In a robotic mower the cutting unit slides up and down through the floor of a sealed tub. A fixed part on that floor must carry its guide rods and clamp the rubber bellows that seals the gap. Datum: the blade axis, and z = 0 on the tub's screw bosses; millimetres.

- Tub: six 3.9 screws at radius 70, at 30° and every 60°; floor at z -2, hole 119 across.
- Bellows: flange with a bead at radius 63, pressed between the floor and z 0.
- Sliding cup: up to 74.6 across, travel 40. Two screw bosses on it, toward ±y and out to radius 44, have webs that come down to z 17.5.
- Two steel rods, 8 × 75 with ends chamfered 0.8, at (-34, 34) and (34, -34), feet at z 1.5. Sleeves on the cup come down to z 6, on webs up to 16 wide.
- A bridge over the rods' heads is screwed on at (37, 37) and (-37, -37), at z 73.5, with 2.9 screws. Its collars, 6.7 inside, reach 1.5 down round the screws' bosses.
- Two cables, 4 and 2.5 thick, leave the cup side by side toward +x.
- Knock on the cutter, low and off centre: up to 300 N sideways at a rod foot, 140 N at a bridge screw.
- 20,000 a year.

The sideways knock sets the material: glass-filled nylon, moulded.

A flat flange of radius 76 and 3 mm thickness covers the bellows' bead and takes the six screws. A short drum wall, 16.5 mm high, and ten gussets stiffen it, so it presses evenly between screws. The bore is 76 mm and widens upward, which clears the cup. The wall is cut away at the two sleeves and at the cables.

Each rod foot stands in a blind seat 4 mm deep, which ends 0.5 mm below the lowest sleeve. The seat's lead-in takes 0.4 mm of that and the rod's chamfer 0.8 mm, so 2.8 mm bears, and the pressure there is 300 / (8 × 2.8) = 13 MPa. The seats have 0.14 mm of play at the floor and 0.22 mm under the lead-in, so the rods align themselves to the sleeves.

Two hollow pillars carry the bridge. They widen from 12 mm at the top to 15 mm at the foot, where 140 N × 71 mm gives about 35 MPa. The slim boss under each screw sees about 40 MPa. Pins of the mould's core hollow the pillars from below, which keeps the walls even and avoids sinks.

The model, in CadQuery:

```python
"""Guide drum. Clamps the bellows, seats the feet of the guide rods, and carries the bridge on two pillars.
The blade axis is x = y = 0; the brief's z = 0 is z = 105.5 here."""

import math
import cadquery as cq

DRAFT = math.tan(math.radians(1.5))  # of the pillars and the gaps in the wall
RIB_DRAFT = math.tan(math.radians(0.6))  # of ribs, bosses and bores
WALL = 2.5
TUB_WALL = 3.5
PILOT_3 = 2.3
BOSS_3 = 6
CLEAR_4 = 4.4


def polar(radius, angle):
    return (radius * math.cos(math.radians(angle)), radius * math.sin(math.radians(angle)))


FLOOR_Z = 100
LIFT = 20
GUIDE_Z, GUIDE_TOP, GUIDE_R = FLOOR_Z + TUB_WALL + 2, 122, 38
GUIDE_FLANGE, GUIDE_SCREWS = 76, [polar(70, 30 + 60 * k) for k in range(6)]
RODS = [(-34, 34), (34, -34)]
ROD_D = 8
ROD_Z = 107
SLEEVE_D = 13
SLEEVE_Z = (131.5, 158.5)
PILLARS = [(37, 37), (-37, -37)]
BRIDGE_Z = 181.5


def turned(profile, at=(0, 0)):
    """A section (radius, height), revolved about the upright through at."""
    return cq.Workplane("XZ").polyline(profile).close().revolve(360, (0, 0, 0), (0, 1, 0)).translate((at[0], at[1], 0))


def peg(at, d, z0, z1, draft=RIB_DRAFT):
    """A boss, pin or hole of diameter d at z0 that narrows toward z1; a negative draft widens it."""
    return turned([(0, z0), (d / 2, z0), (d / 2 - draft * abs(z1 - z0), z1), (0, z1)], at)


def pilot(at, d, mouth, floor):
    """The hole for a thread-forming screw, with its lead-in."""
    return turned([(0, mouth + 1), (d / 2 + 0.4, mouth + 1), (d / 2 + 0.4, mouth), (d / 2, mouth - 0.6), (d / 2 - 0.1, floor), (0, floor)], at)


def rod_seat(at, mouth, floor):
    """A blind seat for one end of a guide rod, with its lead-in; its play of 0.14 to 0.22 lets the rod find its sleeve."""
    r = ROD_D / 2
    return turned([(0, mouth + 1), (r + 0.5, mouth + 1), (r + 0.5, mouth), (r + 0.11, mouth - 0.4), (r + 0.07, floor), (0, floor)], at)


def wall_gap(width, foot, top):
    """A gap in the wall on +x, of that width at its foot, that widens toward its top."""
    low, high = width / 2, width / 2 + DRAFT * (top - foot)
    return (
        cq.Workplane("YZ", origin=(28, 0, 0))
        .polyline([(-low, foot), (low, foot), (high, top), (-high, top)])
        .close()
        .extrude(22)
    )


def turn(shape, angle):
    return shape.rotate((0, 0, 0), (0, 0, 1), angle)


deck, seat, head = GUIDE_Z + 3, SLEEVE_Z[0] - LIFT - 0.5, BRIDGE_Z - WALL

# flange and wall
drum = peg((0, 0), 2 * GUIDE_FLANGE, GUIDE_Z, deck).union(peg((0, 0), 2 * GUIDE_R + 5.4, GUIDE_Z + 1, GUIDE_TOP))
drum = drum.cut(wall_gap(10, deck, GUIDE_TOP + 1))
for x, y in RODS:
    drum = drum.cut(turn(wall_gap(19, deck, GUIDE_TOP + 1), math.degrees(math.atan2(y, x))))

# gussets, 1.6 thick at the tip
root, tip = GUIDE_Z + 1, GUIDE_TOP - 1
spread = 2 * RIB_DRAFT * (tip - root)
inner, outer = GUIDE_R + 1, GUIDE_FLANGE - 3
side = (
    cq.Workplane("XZ")
    .polyline([(30, GUIDE_Z), (75, GUIDE_Z), (75, GUIDE_Z + 4), (44, GUIDE_TOP), (30, GUIDE_TOP)])
    .close()
    .extrude(5, both=True)
)
gusset = (
    cq.Workplane("XY", origin=((inner + outer) / 2, 0, root))
    .rect(outer - inner + spread, 1.6 + spread)
    .extrude(tip - root, taper=0.6)
    .intersect(side)
)
for half in (0, 180):
    for angle in (15, 45, 75, 105, 165):
        drum = drum.union(turn(gusset, half + angle))

# pillars and the bosses of the rod seats
for at in PILLARS:
    drum = drum.union(peg(at, 12, head - 8.5, GUIDE_Z + WALL / 2, -DRAFT))
    drum = drum.union(peg(at, BOSS_3 + 0.6, head, head - 9.5, -RIB_DRAFT))
for at in RODS:
    drum = drum.union(peg(at, SLEEVE_D, deck - 1, seat))

# bore, the room in each pillar, seats and screw holes
drum = drum.cut(peg((0, 0), 2 * GUIDE_R, GUIDE_Z - 1, GUIDE_TOP + 1, -RIB_DRAFT))
for at in PILLARS:
    drum = drum.cut(peg(at, 12 - 2 * WALL, head - 8.5 - WALL, GUIDE_Z - 1, -DRAFT))
    drum = drum.cut(pilot(at, PILOT_3, head, head - 8.5))
for at in RODS:
    drum = drum.cut(rod_seat(at, seat, ROD_Z))
drum = drum.cut(
    cq.Workplane("XY", origin=(0, 0, GUIDE_Z - 1)).pushPoints(GUIDE_SCREWS).circle(CLEAR_4 / 2).extrude(deck - GUIDE_Z + 2)
)

result = drum
```
